The base of a bench-top sampling robot needs three beams across its width, one at the front and two side by side at the rear, 450 a year in all. Measured from a beam's middle, four lengthwise members of 45 x 45 mm butt against it at ±250 and ±432.5 mm, each with an M8 thread in its centre; two columns, 80 mm deep, stand across the rear pair with M8 threads at ±160 and ±340 mm, one row above each beam's centre line and 22.5 mm from the column's middle, and M10 feet come up through the rearmost beam at ±295 mm. A column can pull forward with 110 N m, two leads of 3 and 3.6 mm, in nylon snap bushes for 9 mm holes, cross the front beam at -205 mm and the rear pair at +205 mm, and a switch box and a pump will hang on the outer faces at places settled later.

Stock 45 x 45 mm slotted profile suits this: it matches the lengthwise members, and its 10 mm slots let the switch box and pump go anywhere that keeps the middle of each 22 mm long slot nut at least 18 mm from the members' screws and from the lead hole, whose leads cross the slot. The nuts must slide in before those screws, whose heads block the slot. I saw it to 910 mm, so its ends lie flush with the outer members.

All three beams get the same holes. The rear pair is turned half round, so its counterbores face the rear and its lead holes lie at +205 mm. The front one has column holes it never uses, but there is only one part to stock and one drilling jig. The M8 holes run level for the members and upright for the columns, at least 90 mm apart, so none meet in the core.

Each is counterbored 14 mm wide and 14.5 mm deep, down to the 16 mm core. The head bears there instead of on the thin slot lips, and stays below the surface. At the rear, one long screw per member holds both beams. The column's pull comes to 110 N m / (2 x 62.5 mm), about 0.9 kN per rear screw, which is little for M8. The feet screw into M10 threads, and the leads pass a 9 mm hole.

CAD program (FreeCAD, mm):

```python
"""Cross member, drawn as it lies at the front: x to the right, y to the rear, z up. The rear pair is turned half round about z."""

import FreeCAD as App
import Part
from FreeCAD import Vector

UP = Vector(0, 0, 1)
BACK = Vector(0, 1, 0)
SIDES = (-1, 1)
CLEAR = {3: 3.4, 4: 4.5, 5: 5.5, 6: 6.6, 8: 9}
COUNTERBORE = {3: 6.5, 4: 8, 5: 9.5, 8: 14}
PROFILE, SLOT, LIP, PROFILE_CORE = 45, 10, 4.5, 16  # slotted profile 45, slot 10
FRAME_W = 910
SLOT_DEPTH = (PROFILE - PROFILE_CORE) / 2
REAR_FOOT_X = 295
COLUMN_X = 250
COLUMN_PORT_X = 90
LONG_X = [s * x for s in SIDES for x in (COLUMN_X, (FRAME_W - PROFILE) / 2)]
BOX_CABLE_X = -205


def holes(shape, points, way, d, depth):
    """Cut cylinders that start at the points and run along way."""
    return shape.cut([Part.makeCylinder(d / 2, depth, Vector(*p), way) for p in points])


def counterbored(shape, points, way, m, sink, depth):
    shape = holes(shape, points, way, CLEAR[m], depth)
    return holes(shape, points, way, COUNTERBORE[m], sink)


def rounded_bar(y, z, size, radius):
    """Square bar along x with rounded long edges, centred on y and z"""
    bar = Part.makeBox(FRAME_W, size, size, Vector(-FRAME_W / 2, y - size / 2, z - size / 2))
    return bar.makeFillet(radius, [e for e in bar.Edges if abs(e.Length - FRAME_W) < 1e-6])


def profile_bar():
    """Slotted profile 45 x 45 with a core hole for M8"""
    half, core = PROFILE / 2, PROFILE_CORE / 2
    start, along = -FRAME_W / 2, Vector(1, 0, 0)
    side = [(SLOT / 2, half), (SLOT / 2, half - LIP), (10.5, half - LIP), (10.5, 12), (6.5, core)]
    outline = [Vector(start, -u, v) for u, v in side] + [Vector(start, u, v) for u, v in side[::-1]]
    slot = Part.Face(Part.makePolygon(outline + outline[:1])).extrude(along * FRAME_W)
    cuts = [slot.rotated(Vector(0, 0, 0), along, turn) for turn in range(0, 360, 90)]
    cuts += [rounded_bar(s * 33 / 2, t * 33 / 2, 9, 1.5) for s in SIDES for t in SIDES]
    cuts.append(Part.makeCylinder(3.4, FRAME_W, Vector(start, 0, 0), along))
    return rounded_bar(0, 0, PROFILE, 3).cut(cuts)


member = profile_bar()
member = counterbored(member, [(x, -PROFILE / 2, 0) for x in LONG_X], BACK, 8, SLOT_DEPTH, PROFILE)
member = counterbored(member, [(s * COLUMN_X + u * COLUMN_PORT_X, 0, -PROFILE / 2) for s in SIDES for u in SIDES], UP, 8, SLOT_DEPTH, PROFILE)
# as wide as the slot, so these run from slot to slot, inside the lips
member = holes(member, [(s * REAR_FOOT_X, 0, -PROFILE_CORE) for s in SIDES], UP, 10, 2 * PROFILE_CORE)
member = holes(member, [(BOX_CABLE_X, -PROFILE / 2, 0)], BACK, CLEAR[8], PROFILE)

result = member.removeSplitter()
Part.show(result)
```
